This upright carries a small vertical screw axis that lowers an arm in a laboratory machine.

Datum: top end, centre of the mounting face. D is measured down, W to either side.
- Motor bracket, 10 mm thick, flush with the top: two M4 screws from behind, at D 5, W ±8.
- Home sensor: M3 threads at D 17.5, W ±10.
- Ball rail, 12 mm wide, from D 24 to 151: M3 threads at D 34, 59, 84, 109 and 134, one for each of its holes. The middle of its carriage runs from D 50 to 122.
- It stands on an 8 mm deck at D 202. Two M5 × 16 screws come up through the deck at W ±8, 6 mm behind the mounting face.
- If the arm jams, the motor pushes up with 110 N at a point 128 mm to one side of the centreline and 27 mm out from the face.
- Dry side of the machine, some solvent vapour.
- 250 a year.

Everything mounts on one flat face, one end or the back, so a length of drawn flat bar needs no milling. I take 30 × 12 mm 6061-T6, saw it to 202 mm, drill and tap it in a jig, and anodise it black.

The 30 mm width takes the sensor's threads at ±10 with 3.5 mm outside each. The 12 mm thickness leaves 3.5 mm on either side of the M5 threads in the foot, which run 12 mm deep. The M3 threads go right through, so no tap can bottom. The bracket's M4 holes are countersunk from the back.

A jam is the worst load. At the foot, less the M5 holes, 110 N × 128 mm over 1,628 mm³ gives 8.7 MPa. Across the thin way, 110 N × 33 mm over 710 mm³ gives 5.1 MPa. Together that is about 14 MPa at one corner, far below what 6061-T6 bears.

Each of the rail's five holes has its thread in the bar. With only the upper three, the lower 67 mm of rail, where the carriage stands when the arm is down, would not be held.

The part in CadQuery (millimetres):

```python
"""Laying pillar, drawn where it stands in the machine.

The centre of the mounting face's top edge, from which D and W are measured, is at (173, 385, 442).
D runs along -Z and W along Y; the mounting face looks along +X."""

import cadquery as cq

RIGHT = (1, 0, 0)
LEFT = (-1, 0, 0)
REAR = (0, 1, 0)
DOWN = (0, 0, -1)

DECK_TOP = 240
RAIL_X = 24
RAIL_PITCH = 25
SENSOR_X = 17.5
BRACKET = 10
FOOT_PITCH = 16
UPRIGHT_W = 30
UPRIGHT = 12

X, Y, Z = 173, 385, 442
TRAVEL = 72
HEIGHT = Z - DECK_TOP

mounting_face = cq.Workplane(cq.Plane((X, Y, Z), RIGHT and DOWN, RIGHT))
back_face = cq.Workplane(cq.Plane((X - UPRIGHT, Y, Z), DOWN, LEFT))
foot_face = cq.Workplane(cq.Plane((X - UPRIGHT / 2, Y, DECK_TOP), REAR, DOWN))

# One in each of the rail's holes, so that it is held over its whole length.
rail_l = TRAVEL + 55
rail_holes = [(RAIL_X + 10 + RAIL_PITCH * k, 0) for k in range(int((rail_l - 15) // RAIL_PITCH) + 1)]
sensor_holes = [(SENSOR_X, -10), (SENSOR_X, 10)]
bracket_holes = [(BRACKET / 2, -FOOT_PITCH / 2), (BRACKET / 2, FOOT_PITCH / 2)]
foot_holes = [(-FOOT_PITCH / 2, 0), (FOOT_PITCH / 2, 0)]

bar = (
    mounting_face
    .moveTo(HEIGHT / 2, 0)
    .rect(HEIGHT, UPRIGHT_W)
    .extrude(-UPRIGHT)
    # M3 threads for the rail and the sensor
    .copyWorkplane(mounting_face)
    .pushPoints(rail_holes + sensor_holes)
    .hole(3)
    # countersunk M4 clearance holes for the bracket
    .copyWorkplane(back_face)
    .pushPoints(bracket_holes)
    .cskHole(4.5, 2.24 * 4, 90)
    # blind M5 threads in the foot
    .copyWorkplane(foot_face)
    .pushPoints(foot_holes)
    .hole(5, 12)
)

result = bar
```
